A cylinder's piston rod drives a separately guided rod, and the two are never quite in line. Your piece sits in the driven rod's end and lets them shift 0.5 mm any way sideways, with 0.1 mm of play lengthwise.

Datum is the driven rod's end face. That rod is 20 mm across, with an M16 x 1 thread 10 mm deep in its end. A steel stud on the piston rod has a 10 mm neck, 10.6 mm long between its 14 mm head, inside the driven rod, and the flat end of the 16 mm piston rod outside. The whole joint moves in a 23 mm bore. It pulls with up to 739 N and pushes with up to 880 N, greased once, for two million strokes. Make 24 a year.

The piece is a threaded sleeve with a collar. The neck leaves 10.6 mm, so the sleeve is 10.5 mm long: 8 mm inside the rod and a 2.5 mm collar outside. Its 11 mm bore gives the 10 mm neck 0.5 mm all round.

On the pull the stud's head bears on the inner end, and on the push the piston rod bears on the collar. The pull is the harder case: 739 N on about 48 mm² is 15 MPa. Both faces slide a little at each stroke against steel, so the piece is phosphor bronze.

It is turned from bar, which makes bore, thread and end faces true to one another. A 2 mm groove behind the thread lets the collar seat flat on the rod's end. The collar is 19 mm across, inside the rod's own diameter, with two flats 17 mm apart for a spanner.

The part in CadQuery (millimetres):

```python
"""Coupling nut. Tight in the driven rod, with locking compound. It floats between the stud's head and the piston rod's end, so the cylinder only pulls and pushes."""

import cadquery as cq

LEAD_IN = 0.5
SEAT_EDGE = 0.3  # chamfer at the bore's inner end, where the stud's head bears
FLATS = 17
FLOAT = 0.5
STUD_NECK = 10
NUT_D = 16
NUT_L = 8
NUT_RELIEF_D = 14.5
NUT_RELIEF_W = 2
COLLAR_D, COLLAR_T = 19, 2.5
NUT_BORE = STUD_NECK + 2 * FLOAT


def spanner_flats(across, z, height):
    """What two spanner flats take from a round piece about Z."""
    return (
        cq.Workplane("XY", origin=(0, 0, z))
        .rarray(2 * across, 1, 2, 1)
        .rect(across, across)
        .extrude(height)
    )


bore, thread, relief = NUT_BORE / 2, NUT_D / 2, NUT_RELIEF_D / 2
nut = (
    cq.Workplane("XZ")
    .polyline([
        (bore + SEAT_EDGE, -NUT_L),
        (thread - LEAD_IN, -NUT_L),
        (thread, LEAD_IN - NUT_L),
        (thread, -NUT_RELIEF_W),
        (relief, -NUT_RELIEF_W),
        (relief, 0),
        (COLLAR_D / 2, 0),
        (COLLAR_D / 2, COLLAR_T),
        (bore, COLLAR_T),
        (bore, SEAT_EDGE - NUT_L),
    ])
    .close()
    .revolve(360, (0, 0, 0), (0, 1, 0))
    .cut(spanner_flats(FLATS, 0, COLLAR_T))
)

result = nut
```
